- One of four landing legs on a spray drone. It leans outward by 20 degrees.
- Datum: the skid's axis, with distances measured up the leg.
- Foot: a two-part clamp for 18 mm grips it up to 40 mm; the leg stands on a rib at 17.5 mm.
- Tank bracket: a slit clamp for 18 mm, from 179 to about 199 mm.
- Top: an 18.1 mm socket from 401 mm to its floor at 433.7 mm. An M3 bolt crosses it at 412.7 mm, in the plane of the lean.
- Load: 192 N straight up at the skid in a hard landing. In flight at full thrust, the loaded tank pulls down at its bracket with about 140 N.
- Gets knocked, scratched and sprayed with chemicals. A workshop should be able to replace it cheaply, and weight counts.
- 8,000 a year.

Everything that grips the leg wants a plain 18 mm round, so a length of tube is the natural part. What remains to choose is the wall and the metal.

Bending is worst at the socket's mouth: 192 N x 401 mm x sin 20° = 26 N m. A 1.5 mm wall has a section modulus of 296 mm³, which gives 89 MPa. Aluminium 7075-T6 yields at several times that, so a worse landing should not leave the leg bent. The wall also stands up to the clamps without an insert.

The tube is sawn to 416 mm, from the rib at the foot to the socket's floor, so the ends carry the push and not the bolt. One 3.4 mm hole goes through both walls for the M3 bolt, which carries the tank's pull in flight. Anodising protects it from the chemicals.

The model, in CadQuery:

```python
"""Leg."""

import math
import cadquery as cq

ARM_Z = 461
CLEAR = {3: 3.4, 4: 4.5, 6: 6.6}
PLATE_T = 2
PLATE_GAP = 44
LEG_D = 18
LEG_WALL = 1.5
LEG_LEAN = 20
PAD_D = 42
SKID_Z = PAD_D / 2
LEG_TOP = (ARM_Z - PLATE_GAP / 2 - PLATE_T - SKID_Z) / math.cos(math.radians(LEG_LEAN))  # along the leg, from the skid to the bottom plate
LEG_FROM = 17.5
SEAT_FLOOR = 9
SEAT_PIN = 30

LEG_TO = LEG_TOP - SEAT_FLOOR

leg = (
    cq.Workplane("XY", origin=(0, 0, LEG_FROM))
    .circle(LEG_D / 2)
    .circle(LEG_D / 2 - LEG_WALL)
    .extrude(LEG_TO - LEG_FROM)
)
pin_hole = (
    cq.Workplane("XZ", origin=(0, 0, LEG_TOP - SEAT_PIN))
    .circle(CLEAR[3] / 2)
    .extrude(LEG_D, both=True)
)

result = leg.cut(pin_hole)
```
